Four menu keys sit in a row below an instrument's display. I need the piece that carries a finger's push, up to 4 N, from the cover film down to four tactile switches, and lifts again by itself.

Take the circuit board's face as height 0 and the middle of the row as x 0. The switches are 2.5 mm high at x ±15 and ±45. Above them is a fascia, its underside at 8 and its face at 10.5, with an 11.6 mm hole over each switch. The film's underside over each hole is at 11.3. Two 2.2 mm posts on the fascia reach down to height 1 at x ±30, and can hold your piece against the board. The display's edge runs 6.5 mm from the row's centre line, from height 2 upward.

Indoors, dry behind the film. 3,000 sets a year.

All four keys are moulded as one silicone mat, so there is a single piece to place and the rubber itself is the return spring.

The base is 108 x 16 mm and 1.2 mm thick. The posts end 1 mm above the board, so they squeeze it by 0.2 mm and hold it without screws. At that thickness it also slips under the display's edge.

Each key is 11 mm across, which leaves 0.3 mm all round in its hole, and 11.3 mm high, so that it just touches the film. It hangs on a conical web about 0.65 mm thick, which folds when the key is pressed. The hollow beneath has its roof at 2.8 mm, 0.3 mm above the switch, so a resting key doesn't load it. The web leans in as it rises and clears the display. The hollows open downward, so the mat comes off a plain core.

Each hollow breathes through a groove in the base's underside, 2 mm wide and 0.3 mm deep, running out to the long edge away from the display. A flat base would close the hollow against the board, so that trapped air resists the finger and suction holds the key back as it lifts. The groove leaves 0.9 mm of rubber above it, and opens downward like the hollow.

CAD program (FreeCAD, mm):

```python
"""Soft keys. Height 0 is the board's face; the middle of the row is at x -47.5, y -112."""

import FreeCAD as App
import Part
from FreeCAD import Vector

SCREEN_AT = (-47.5, -56.5)
KEY_BOARD_Z = -10.5
SOFT_Y = -112
EMBOSS = 0.8
SOFT_KEYS = [(SCREEN_AT[0] + 30 * (k - 1.5), SOFT_Y, 11) for k in range(4)]

size = (108, 16)
at = (SCREEN_AT[0], SOFT_Y)

top = EMBOSS - KEY_BOARD_Z

pad = Part.makeBox(size[0], size[1], 1.2, Vector(at[0] - size[0] / 2, at[1] - size[1] / 2, 0))
pad = pad.makeFillet(3, [e for e in pad.Edges if e.BoundBox.ZLength > 1])

keys = []
hollows = []
for x, y, d in SOFT_KEYS:
    r = d / 2
    key = Part.makeCylinder(r, top - 3, Vector(x, y, 3))
    key = key.makeFillet(0.7, [e for e in key.Edges if e.BoundBox.ZMin > top - 0.01])
    keys += [Part.makeCone(r + 1.2, r, 2, Vector(x, y, 1)), key]
    hollows.append(Part.makeCone(r + 1, r - 0.6, 2.8, Vector(x, y, 0)))
    hollows.append(Part.makeBox(2, size[1] / 2, 0.3, Vector(x - 1, y - size[1] / 2, 0)))  # groove that lets the hollow breathe

result = pad.multiFuse(keys).removeSplitter().cut(hollows)
Part.show(result)
```
